Nine disc springs, 8 mm outside, 4.2 mm inside and 4.14 mm long when pressed, push a stage's platform against its actuator with 200 N at 0.14 N/µm. What is needed is the adjustable seat behind them: it screws into an M9 x 0.75 thread in the fixed frame, keeps the discs in line, and stops the platform if someone pushes it back more than 0.14 mm. The platform end of the springs rests on a hardened washer with a 3 mm bore. With the springs pressed, their near end is 7.86 mm inside the frame's rear face, where a board with a 3.3 mm hole on the axis leaves 7.46 mm for the seat. A 1.5 mm hex key must still reach another screw beyond the washer; 300 sets a year.

One turned piece of aged 17-4PH does all three jobs. The threaded body is 6 mm long, within the 7.46 mm available, and its front shoulder carries the springs. One turn changes the force by 0.75 mm × 0.14 N/µm = 105 N, so a few degrees set it closely.

A 4 mm pin on the front runs through the discs' 4.2 mm bores and keeps them in line. It is 4 mm long against 4.14 mm of pressed springs, so its end is also the stop, 0.14 mm short of the washer. Pin and shoulder are cut in one chucking, since the springs' pressed length, and so the preload, depends on the length between them.

A 2 mm hole right through passes the 1.5 mm key, which is 1.73 mm over its corners. The screw's own socket is 2.5 mm across flats and 3 mm deep; its key, 2.9 mm over the corners, still fits the board's 3.3 mm hole.

CAD program (build123d, mm):

```python
"""Preload screw: z = 0 is the shoulder, 7.86 mm inside the frame's rear face, and the pin points along +z, to the platform."""

from build123d import *

LOADER_D = 9
LOADER_LENGTH = 6
LOADER_CHAMFER = 0.6
PIN_D, PIN_LENGTH, PIN_CHAMFER = 4, 4, 0.2
LOADER_KEY, LOADER_SOCKET, LOADER_PILOT, LOADER_BORE = 2.5, 3, 3.5, 2  # ISO 2936 key; drilled through for the 1.5 mm key of the screw beyond the washer
PILOT_OVER = 0.05  # a socket's drill, over its flats
UP = (Align.CENTER, Align.CENTER, Align.MIN)
DOWN = (Align.CENTER, Align.CENTER, Align.MAX)

with BuildPart() as screw:
    Cylinder(LOADER_D / 2, LOADER_LENGTH, align=DOWN)
    chamfer(screw.edges().filter_by(GeomType.CIRCLE), LOADER_CHAMFER)
    Cylinder(PIN_D / 2, PIN_LENGTH, align=UP)
    chamfer(screw.edges().group_by(Axis.Z)[-1], PIN_CHAMFER)
    Hole(LOADER_BORE / 2)
    with Locations((0, 0, -LOADER_LENGTH)):
        Hole((LOADER_KEY + PILOT_OVER) / 2, LOADER_PILOT)
    with BuildSketch(Plane.XY.offset(-LOADER_LENGTH)):
        RegularPolygon(LOADER_KEY / 2, 6, major_radius=False)
    extrude(amount=LOADER_SOCKET, mode=Mode.SUBTRACT)

result = screw.part
```
